Each removable arm of a drone is an octagonal aluminium tube, 22 mm across flats with a 1 mm wall; its top, bottom and sides are milled to 21.8 mm at the inner end, whose edges are broken by 0.25 mm. An electrical plug of 9 x 15 x 12 mm has to sit in that end. Design the piece that holds the plug there, with the plug's mouth facing out of the tube. When the arm is slid by hand into its socket, whose bore is 21.85 mm between the flats and is countersunk at 45° to 24 mm at the mouth, the plug is pushed onto a receptacle that floats slightly; when the arm is drawn, it is pulled off again. The tube's end must find the bore without catching. Five leads leave the back of the plug. We need 600 a year, for outdoor use.

The piece has an octagon outside and a rounded rectangle inside, and carries only hand forces. At 600 a year, printing it in PA12 saves a mould.

The body goes 7 mm into the tube. At 19.8 mm across flats it leaves 0.1 mm a side for adhesive, and the plug's opening has the same gap. The thinnest wall between plug and tube is about 2.1 mm.

A nose 2 mm long stands outside. It is 21.4 mm across flats, so it overlaps the tube's end and takes the push of mating there; the bond to the tube only has to resist the pull. The nose is also smaller than the socket's bore and has a 1.2 mm chamfer, so it enters first and brings the tube's end to within about 0.3 mm of the bore's middle. Behind its broken edge the tube stands 0.2 mm proud of the nose at the milled flats and has only 0.025 mm a side in the bore, so the countersink in the socket's mouth guides it the rest of the way. The countersink is about 1 mm wide at the middle of each flat but only 0.3 mm at the flat's ends, where the tube touches first; the 0.25 mm broken off the tube's edge gives the margin there. The plug lies flush with the nose and sticks out 3 mm behind the body, where its leads are free.

CAD program (build123d, mm):

```python
"""Root insert. Carries the arm's plug; its nose leads the tube, which lies along z, into the socket."""

from build123d import *

ARM_AF = 22
ARM_WALL = 1
ARM_CORNER = 2.5
ROOT_AF = 21.8
ROOT_INSERT_L = 7
ROOT_NOSE = 2
GLUE_PLAY = 0.2
ARM_PLUG = (9, 15)
UP = (0, 0, 1)
DOWN = (0, 0, -1)


def octagon(across_flats, corner):
    with BuildSketch() as shape:
        RegularPolygon(across_flats / 2, 8, major_radius=False, rotation=22.5)
        fillet(shape.vertices(), corner)
    return shape.sketch


def plug_section(play=0):
    with BuildSketch() as shape:
        RectangleRounded(*[v + play for v in ARM_PLUG], 2)
    return shape.sketch


with BuildPart() as insert:
    extrude(octagon(ROOT_AF - 0.4, ARM_CORNER), ROOT_NOSE, dir=DOWN)
    chamfer(insert.edges().group_by(Axis.Z)[0], 1.2)
    extrude(octagon(ARM_AF - 2 * ARM_WALL - GLUE_PLAY, ARM_CORNER), ROOT_INSERT_L, dir=UP)
    chamfer(insert.edges().group_by(Axis.Z)[-1], 0.4)
    extrude(plug_section(GLUE_PLAY), ROOT_INSERT_L, both=True, mode=Mode.SUBTRACT)

result = insert.part
```
